- Ties a crawler's tail plate and recovery eye to its deck.
- Datum: x forward from the drive axle, z up from the floor, y from the middle.
- Deck: underside z 181, rear edge x 85.
- Tail plate: upright, x -109 to -103, lower edge z 130, with a notch in the middle of that edge, 40.2 wide and up to z 138.
- Recovery eye: an 8 mm plate on the middle plane, hanging below the support between x -100 and -24, its hole at x -84, z 112. Two tabs on its top edge, each 20 long, have their middles at x -82 and -42 and reach from z 132 to 138.
- Two 8 mm ribs run along both sides, inner faces 56 apart, and take the bending.
- A motor, 60 across, lies crosswise below at x 49, z 128.
- Load: 2.5 kN rearward at the eye; 600 N on the tail plate.
- Wet and oily. All these neighbours but the motor are stainless plate and stay put for good.
- 40 a year.

The deck is about 50 mm higher than the tail's foot, and a motor lies between. One cranked strip joins them: level at z 132 under the tail, up at 45 degrees, then level against the deck. It passes about 16 mm clear of the motor.

I laser-cut it from 6 mm 304 and bend it twice to a 9 mm inside radius. It welds to its stainless neighbours and needs no paint. On its own it would not do: 2.5 kN, 66 mm below its middle at the deck, bends a 56 x 6 section to 490 MPa. The ribs carry that, and the strip ties them together.

Its width is the 56 mm between them. The rear end narrows to a 40 mm tab that goes through the tail plate. Two slots, 8.2 x 20.2, take the eye's tabs, so the pull goes through steel as well as weld. The front end overlaps the deck by 19 mm.

The part in build123d (millimetres):

```python
"""Tail support. Here y runs forward from the drive axle (the brief's x), x to the right from the middle, and z up from the floor."""

import math
from build123d import *

EDGE_BREAK = 0.3  # brushed onto the cut edges of plates that are too large to tumble
TAB_PLAY = 0.1


def polar(r, angle, centre=(0, 0)):
    return (centre[0] + r * math.cos(math.radians(angle)), centre[1] + r * math.sin(math.radians(angle)))


DECK_Z = 185
DECK_T = 4
TAB_L = 20
TAIL_X = -103
TAIL_T = 6
SUPPORT_W = 56
SUPPORT_T = 6
SUPPORT_TAB = 40
SUPPORT_LINE = [(TAIL_X, 132), (-12, 132), (31, DECK_Z - DECK_T - SUPPORT_T), (104, DECK_Z - DECK_T - SUPPORT_T)]
RECOVERY_T = 8
RECOVERY_TABS_X = (-82, -42)


def brushed_plate(blank, t, bend_lines=()):
    """A flat plate whose outline and slots have their edges broken on both faces; bend_lines are the y at which it runs on into a bend."""
    with BuildPart() as plate:
        extrude(blank, amount=t, dir=(0, 0, 1))
        rims = [edge for face in plate.faces().filter_by(Plane.XY) for edge in face.edges() if not edge.is_closed]
        chamfer([edge for edge in rims if all(abs(edge.center().Y - y) > 0.001 for y in bend_lines)], EDGE_BREAK)
    return plate.part


class Sheet:
    """A sheet with parallel bends along x. Its underside runs from start along heading in y and z: a flat, a bend to the left, a flat, and so on."""

    def __init__(self, t, start, heading, flats, bends):
        self.t, self.bends, self.spans, self.planes = t, bends, [], []
        v, at = 0, Vector(0, *start)
        for flat, (angle, r) in zip(flats, [*bends, (0, 0)]):
            way, up = Vector(0, *polar(1, heading)), Vector(0, *polar(1, heading + 90))
            self.spans.append((v, v + flat))
            self.planes.append(Plane(at - way * v, x_dir=(1, 0, 0), z_dir=up))
            arm = r + t if angle > 0 else -r
            at += way * flat + (up - Vector(0, *polar(1, heading + angle + 90))) * arm
            v, heading = v + flat + math.radians(abs(angle)) * (r + self.k(r) * t), heading + angle
        self.length = self.spans[-1][1]

    def k(self, r):
        return 0.38 if r <= self.t else 0.43 if r <= 3 * self.t else 0.5

    @classmethod
    def through(cls, t, r, corners):
        """The sheet whose underside follows these sharp corners, bent to the inside radius r."""
        ways = [math.degrees(math.atan2(b[1] - a[1], b[0] - a[0])) for a, b in zip(corners, corners[1:])]
        turns = [(b - a + 180) % 360 - 180 for a, b in zip(ways, ways[1:])]
        setback = [0, *[(r + t * (a > 0)) * math.tan(math.radians(abs(a) / 2)) for a in turns], 0]
        flats = [math.dist(a, b) - setback[k] - setback[k + 1] for k, (a, b) in enumerate(zip(corners, corners[1:]))]
        return cls(t, corners[0], ways[0], flats, [(a, r) for a in turns])

    def v(self, flat, y, z):
        """Where a point of one of the flats lies in the blank."""
        return self.planes[flat].to_local_coords(Vector(0, y, z)).Y

    def fold(self, blank, brushed=False):
        """Adds the folded blank to the open part."""
        band = lambda a, b: (blank & Face(Wire.make_polygon([(-999, a), (999, a), (999, b), (-999, b)]))).faces()
        for (a, b), plane in zip(self.spans, self.planes):
            for face in band(a, b):
                if brushed:
                    add(plane * brushed_plate(face, self.t, [v for v in (a, b) if 0 < v < self.length]))
                else:
                    extrude(plane * face, amount=self.t, dir=plane.z_dir)
        for (angle, r), (_, a), (b, _), plane in zip(self.bends, self.spans, self.spans[1:], self.planes):
            axis = Axis(plane.from_local_coords((0, a, r + self.t if angle > 0 else -r)), (math.copysign(1, angle), 0, 0))
            for face in band((a + b) / 2 - 0.1, (a + b) / 2 + 0.1):
                x0, x1 = face.bounding_box().min.X, face.bounding_box().max.X
                revolve(plane * Face(Wire.make_polygon([(x0, a, 0), (x1, a, 0), (x1, a, self.t), (x0, a, self.t)])), axis, abs(angle))


SUPPORT = Sheet.through(SUPPORT_T, 9, [(TAIL_X - TAIL_T, SUPPORT_LINE[0][1]), *SUPPORT_LINE[1:]])


def support_blank():
    with BuildSketch() as blank:
        Rectangle(SUPPORT_TAB, TAIL_T, align=(Align.CENTER, Align.MIN))
        with Locations((0, TAIL_T)):
            Rectangle(SUPPORT_W, SUPPORT.length - TAIL_T, align=(Align.CENTER, Align.MIN))
        with Locations(*[(0, SUPPORT.v(0, x, SUPPORT_LINE[0][1])) for x in RECOVERY_TABS_X]):
            Rectangle(RECOVERY_T + 2 * TAB_PLAY, TAB_L + 2 * TAB_PLAY, mode=Mode.SUBTRACT)
    return blank.face()


with BuildPart() as support:
    SUPPORT.fold(support_blank())

result = support.part
```
